- A single bendable wire runs into the thumb of a soft artificial hand. This part keeps its root still while the wearer bends the thumb.
- Datum: the wire's centre line, midway along the clamped length.
- The wire's coat is 4.3 mm across.
- Two 2.2 mm tapping screws, heads 4.2 mm, stand 4.8 mm to either side of the wire. Their bosses are 0.1 mm lower than the coat.
- The pad underneath measures 9.4 mm along the wire and 16.7 mm across; stay inside it.
- The wire levers with up to 0.42 N m in either direction.
- Foam surrounds the part, and 1,500 are needed a year.

A screw on each side of the wire lets the plate press it evenly, so a plain round-ended strip is enough. At 15.2 x 6.4 mm it takes both screw heads and leaves the pad's rim standing out all round, so the pad and not the steel meets the moving foam first.

Over 6.4 mm of length the wire's 0.42 N m becomes about 66 N at an edge. Midway between screws 9.6 mm apart, that bends a 1.2 mm strip to about 103 MPa, which stainless 304 takes without yielding.

The shape is flat, so I have it laser cut, with two 2.4 mm holes. Tumbling rounds its outer edges to 0.3 mm, so they don't cut into the wire's coat when the thumb is bent. The low bosses let the screws squeeze the coat by 0.1 mm.

The part in build123d (millimetres):

```python
"""Thumb tie. Its origin is the middle of its underside, on top of the coat: 2.15 mm above the wire's centre line. x runs along the wire, z away from the pad."""

from functools import cache
from build123d import *

ROWS = {
    "thumb": [
        (30.5, -23, 15.5, 14, 26.5, 15),
        (42, -26.5, 15, 20, 30, 15),
        (57, -35, 14.5, 22.5, 26.5, 10),
        (71.5, -46.5, 13, 20, 19.5, -3),  # knuckle
        (81, -49.5, 14.5, 18, 17.5, 0),
        (94.5, -51.5, 12.5, 16, 15, 4),
        (103.5, -52.5, 10.5, 16, 14.5, 6),  # end joint
        (111, -51.5, 9.5, 15.5, 14, 10),
        (118, -50, 7.5, 13, 12, 10),
        (125.5, -49, 5, 10.5, 10.5, 10),
    ],
    "index": [
        (28.5, -9.5, 19, 11.5, 31, 11),
        (45.5, -13, 22, 14, 30, 12),
        (65.5, -18.5, 28.5, 19, 30.5, 18),
        (82, -23, 35.5, 20, 23, 11),
        (94, -26, 39.5, 20.5, 21, 8),  # knuckle
        (104, -28.5, 40.5, 19.5, 21, 6),
        (115, -30, 41, 18, 19.5, 0),
        (128.5, -31, 38, 17.5, 17.5, 0),
        (138.5, -31, 37, 16.5, 15, 0),  # middle joint
        (145.5, -31, 32, 15, 14, 0),
        (153.5, -31, 26, 14, 12.5, 0),
        (160.5, -30.5, 21, 13.5, 12.5, 0),  # end joint
        (164, -30.5, 15, 12.5, 11.5, 0),
        (167, -30.5, 10, 11.5, 10.5, 0),
        (171, -30, 5.5, 10.5, 10, 0),
    ],
    "middle": [
        (28.5, 3, 20, 15.5, 34.5, 0),
        (45, 0, 24, 14, 33, 0),
        (63, -3.5, 32, 14.5, 27.5, 0),
        (78.5, -6.5, 37.5, 16.5, 21.5, 0),
        (93.5, -7, 41, 18, 22, 0),  # knuckle
        (106.5, -8.5, 42, 17.5, 19.5, 0),
        (119, -9.5, 40.5, 16.5, 17, 0),
        (138, -10.5, 38.5, 15.5, 14.5, 0),
        (146, -11, 38.5, 16, 15.5, 0),  # middle joint
        (151, -11, 35, 14.5, 14.5, 0),
        (163.5, -11.5, 26.5, 14.5, 14, 0),
        (171.5, -11, 21, 13, 12, 0),  # end joint
        (175.5, -12, 15, 12, 11.5, 0),
        (179.5, -12, 10, 12, 11, 0),
        (184, -12, 5.5, 12, 11, 0),
    ],
    "ring": [
        (30.5, 13, 19, 16.5, 35.5, -4),
        (44.5, 14, 19.5, 18.5, 37.5, -14),
        (60, 12.5, 26.5, 19, 32, -21),
        (74.5, 12.5, 31.5, 18, 24.5, -19),
        (88, 12, 34.5, 17.5, 23, -19),  # knuckle
        (99.5, 11.5, 35, 17, 18, -10),
        (111, 11, 34.5, 16, 16.5, 0),
        (125, 11, 35, 15, 15, 0),
        (133, 11, 33.5, 16, 16.5, 0),  # middle joint
        (138.5, 10.5, 30.5, 14.5, 14.5, 0),
        (151, 10, 22.5, 14, 13, 0),
        (159.5, 9.5, 18, 13.5, 13, 0),  # end joint
        (163.5, 8.5, 13.5, 12.5, 11.5, 0),
        (167.5, 7.5, 9, 11.5, 11, 0),
        (172, 7, 5.5, 11, 10.5, 0),
    ],
    "little": [
        (29, 21, 18.5, 9.5, 26.5, -6),
        (41.5, 21, 18.5, 13, 30, -15),
        (55, 23, 21.5, 12.5, 26.5, -16),
        (68.5, 25, 24.5, 14.5, 23.5, -23),
        (80.5, 27.5, 26.5, 15.5, 19, -17),  # knuckle
        (90.5, 29.5, 26.5, 16, 18, -15),
        (99, 31, 26.5, 14.5, 15, 0),
        (108, 32, 26, 14, 14, 0),
        (115, 33, 25, 14.5, 14.5, 0),  # middle joint
        (121, 33, 24, 13.5, 13, 0),
        (128.5, 33.5, 21.5, 13, 12.5, 0),
        (135.5, 33.5, 18.5, 12.5, 12.5, 0),  # end joint
        (139.5, 33, 15, 11.5, 11, 0),
        (143.5, 32.5, 12, 10.5, 10.5, 0),
        (148, 32.5, 9.5, 10, 10, 0),
    ],
}
DIGITS = list(ROWS)
FINGERS = DIGITS[1:]
TIE_W = {"thumb": 6.4, **dict.fromkeys(FINGERS, 12)}
TIE_T = 1.2
TIE_HOLE_D = 2.4
TIE_EDGE = 0.3  # tumbled round
THUMB_TIE_L, THUMB_SCREW_OFF = 15.2, 4.8


def round_rim(tie):
    fillet([edge for face in tie.faces().filter_by(Axis.Z) for edge in face.outer_wire().edges()], TIE_EDGE)


@cache
def make_thumb_tie(finished=True):
    with BuildPart() as tie:
        with BuildSketch():
            SlotOverall(THUMB_TIE_L, TIE_W["thumb"], rotation=90)
            if finished:
                with GridLocations(0, 2 * THUMB_SCREW_OFF, 1, 2):
                    Circle(TIE_HOLE_D / 2, mode=Mode.SUBTRACT)
        extrude(amount=TIE_T)
        if finished:
            round_rim(tie)
    return tie.part


result = make_thumb_tie()
```
